When the robot's outer shell of painted aluminium is lowered over its base, it has to find the centre by itself. The base has a drum of 276.5 mm outside radius whose top edge is 200 mm above the floor; the shell's inside radius is 280.5 mm and its lower edge comes to rest at 176 mm. Five guides spaced round the drum fill that gap, 100 pieces a year. The shell and what is fixed to it weigh about 2.5 kg and come down by hand, perhaps 2 mm off centre. Afterwards the guides keep the shell from shifting when it is wiped.

Each guide is a small ramp with a back curved to the drum's 276.5 mm radius, so that it can be bonded flat against it. Printing in nylon powder gives that curve without a tool, and PA12 lets painted aluminium slide over it.

The top edge stands out only 1 mm, which leaves 3 mm to the shell: enough to catch one that arrives 2 mm off centre. Over the next 12 mm the ramp grows to 3.5 mm, a slope of about 12 degrees. Below it an 8 mm high land holds the shell with 0.5 mm of play. The guide is 20 mm high, flush with the drum's top edge and ending 4 mm above the shell's lower edge, so it stays hidden. It is 30 mm wide for the bond.

The model, in CadQuery:

```python
"""Shell guide. Bonded to the drum (LINER in the names below), flush with its top edge; the shell slides down its ramp.

The origin is on the drum's axis, level with the guide's foot, 180 mm above the floor. The guide lies toward -y.
"""

import cadquery as cq

BASE_R = 282
LINER_R = BASE_R - 5.5
LINER_TOP = 200
GUIDE_Z = 180
GUIDE_W = 30
GUIDE_T = 3.5
GUIDE_LAND = 8

r, top = LINER_R, LINER_TOP - GUIDE_Z
guide = (
    cq.Workplane("XZ")
    .polyline([(r, 0), (r + GUIDE_T, 0), (r + GUIDE_T, GUIDE_LAND), (r + 1, top), (r, top)])
    .close()
    .revolve(360, (0, 0, 0), (0, 1, 0))
    .intersect(
        cq.Workplane("XY", origin=(0, -BASE_R / 2, 0))
        .box(GUIDE_W, BASE_R, top, centered=(True, True, False))
    )
)

result = guide
```
